In a clamp's knee lever, this piece passes the force between a crank and a pair of rollers. It is always pushed, never pulled hard.

Requirements, measured from the crank pin's axis:
- Crank pin 14 mm; knee pin 16 mm, 34 mm away and parallel. Neither pin may turn or creep in this piece.
- It swings in a slot 8 mm wide, whose floor lies 12.2 mm from the crank pin's axis.
- A flat track passes 13 mm beyond the knee pin's axis.
- Rollers run close beside both faces at the knee.
- Push: 12 kN each cycle, 50 kN as a rare peak at rest.
- Greased, enclosed; 2,000 a year.

The slot fixes the thickness: 7.8 mm leaves 0.1 mm a side. What remains is width and strength. I make it 23 mm wide with round ends, which clears the slot's floor by 0.7 mm and the track by 1.5 mm.

At 50 kN the middle sees 50,000 / (23 × 7.8) = 279 MPa, and the crank pin's eye, 7.2 mm long between its chamfers, 50,000 / (14 × 7.2) = 496 MPa of bearing pressure. Case-hardened 16MnCr5 takes this and gives faces that resist wear in the slot and beside the rollers, over a tough core.

The shape is flat, so it is laser cut from plate and drilled, then hardened. Both faces and both eyes are ground afterwards to remove distortion. The eyes are 0.025 mm smaller than their pins, so both pins press in and stay put. Small chamfers start them straight.

CAD program (build123d, mm):

```python
"""Link."""

from build123d import *

EDGE = 0.3  # broken edges
LINK = 34
KNEE_PIN_D = 16
CRANK_PIN_D = 14
PIN_PRESS = 0.025
LINK_T = 7.8
LINK_W = 23
LINK_EYES = [(0, CRANK_PIN_D - PIN_PRESS), (LINK, KNEE_PIN_D - PIN_PRESS)]

with BuildPart() as link:
    with BuildSketch():
        with Locations((LINK / 2, 0)):
            SlotCenterToCenter(LINK, LINK_W)
    extrude(amount=LINK_T / 2, both=True)
    for x, bore in LINK_EYES:
        with Locations((x, 0)):
            Hole(bore / 2)
        chamfer(link.edges(Select.LAST).filter_by(GeomType.CIRCLE), EDGE)

result = link.part
```
